We need the frame of a gantry's vertical module, along which the tool carriage runs. Back face is y = 0, centre line x = 0.

- End plates close it at z = 0 and 204. Each has two M5 screws at x ±14, y 11, and two 3 mm dowels at x ±17, y 3.5, set 5 mm deep.
- A guide rail 12 mm wide lies on the centre line, base at y 17, with M3 screws into an 8 × 4 mm strip below it. Its block is 27 mm wide.
- The carriage, 42 mm wide, passes at y 29.
- Behind, M5 screws in two rows 20 mm apart clamp it at a height chosen on site.
- Switches may be fixed along both flanks with M4 nuts.

The tool is 5 kg, 90 mm ahead of the rail; a stall puts 1 kN on an end plate. Dry indoor use. 300 a year, and the section also serves two 404 mm lengths in every machine.

Slots are wanted behind, on both flanks and under the rail, all running the full length, so this is an extrusion in 6063-T6. With the 404 mm lengths the section runs to 304 m a year, which justifies a die.

The section is 40 × 28 mm, so its top passes 1 mm under the carriage. The rail lies sunk in a channel 29 mm wide, leaving 1 mm on each side of the block. An extruded floor is not straight enough for a rail. It is drawn 1 mm high, and a seat 12.2 mm wide is milled into it: the rail lies against one shoulder and stands 0.2 mm clear of the other.

The M5 holes are extruded as 4.2 mm cores, so the ends only need tapping, 16 mm deep. Dowel holes are 6 mm deep. Two T-slots behind, with 5.4 mm mouths, let the clamping screws sit at any height. Between flank slot and channel 1.3 mm of wall remains.

The part in CadQuery (millimetres):

```python
"""Z profile."""

import cadquery as cq

PITCH = {2.5: 0.45, 3: 0.5, 4: 0.7, 5: 0.8}
DOWEL_D, DOWEL_L, DOWEL_OUT, DOWEL_ROOM = 3, 8, 3, 1  # ISO 2338 m6, between each profile and its end plates
SEAT_H, SEAT_PLAY = 1, 0.2  # a rail or block lies against one milled shoulder, and the other stands clear
Z_STROKE = 100
NARROW_DEAD = 104
Z_LENGTH = Z_STROKE + NARROW_DEAD
NARROW_W = 40
NARROW_H = 28
CHANNEL_W, NARROW_BED = 29, 17
PROFILE_R = 0.4
SIDE_SLOT = (4.4, 1.3, 7.8, 4.2)  # mouth, lip, room, depth
RAIL_SLOT = (4.4, 1.3, 8.8, 5.9)
BASE_SLOT = (5.4, 1.5, 8.8, 6.4)
NARROW_SIDE_SLOT_Y = 21
NARROW_SLOT_SPAN = 20
NARROW_PORTS = [(-14, 11), (14, 11)]
PORT_THREAD = 16
NARROW_DOWELS = [(-17, 3.5), (17, 3.5)]
NARROW_VOIDS = [(0, 5.5, 7, 7), (-8, 11.7, 3.2, 6.6), (8, 11.7, 3.2, 6.6)]  # x, y, width, height
VOID_R = 1
RAIL_W = 12
RAIL_H = 8
RAIL_SEAT_W = RAIL_W + SEAT_PLAY


def tap_drill(size):
    return size - PITCH[size]


def t_slot(x, y, along, slot):
    """The corners of a T-slot at x, y, in an outline that runs anticlockwise."""
    mouth, lip, room, depth = slot
    half = [(mouth / 2, 0), (mouth / 2, lip), (room / 2, lip), (room / 2, depth)]
    return [(x + s * along[0] - d * along[1], y + s * along[1] + d * along[0]) for s, d in [(-s, d) for s, d in half] + half[::-1]]


def symmetric(half):
    return half + [(-x, y) for x, y in half[::-1]]


CHANNEL_SLOT = (RAIL_SLOT[0], RAIL_SLOT[1] + SEAT_H, RAIL_SLOT[2], RAIL_SLOT[3] + SEAT_H)  # before the rail's seat is milled
NARROW_OUTLINE = symmetric([
    *t_slot(NARROW_SLOT_SPAN / 2, 0, (1, 0), BASE_SLOT), (NARROW_W / 2, 0),
    *t_slot(NARROW_W / 2, NARROW_SIDE_SLOT_Y, (0, 1), SIDE_SLOT), (NARROW_W / 2, NARROW_H),
    (CHANNEL_W / 2, NARROW_H), (CHANNEL_W / 2, NARROW_BED + SEAT_H), *t_slot(0, NARROW_BED + SEAT_H, (-1, 0), CHANNEL_SLOT)[:4]])
NARROW_RAIL_SEATS = [(SEAT_PLAY / 2, NARROW_BED)]


def profile(outline, voids, ports, length):
    body = cq.Workplane("XY").polyline(outline).close().extrude(length).edges("|Z").fillet(PROFILE_R)
    for x, y, width, height in voids:
        body = body.cut(cq.Workplane("XY").center(x, y).rect(width, height).extrude(length).edges("|Z").fillet(VOID_R))
    return body.cut(cq.Workplane("XY").pushPoints(ports).circle(tap_drill(5) / 2).extrude(length))


outline = NARROW_OUTLINE
voids = NARROW_VOIDS
ports = NARROW_PORTS
rail_seats = NARROW_RAIL_SEATS
dowels = NARROW_DOWELS
length = Z_LENGTH

part = profile(outline, voids, ports, length)

# MGN12 seats
part = part.cut(
    cq.Workplane("XY")
    .pushPoints([(x, y + RAIL_H / 2) for x, y in rail_seats])
    .rect(RAIL_SEAT_W, RAIL_H)
    .extrude(length)
)

for points, diameter, depth in [(ports, 5, PORT_THREAD), (dowels, DOWEL_D, DOWEL_L - DOWEL_OUT + DOWEL_ROOM)]:
    for z in (0, length - depth):
        part = part.cut(cq.Workplane("XY", origin=(0, 0, z)).pushPoints(points).circle(diameter / 2).extrude(depth))

result = part
```
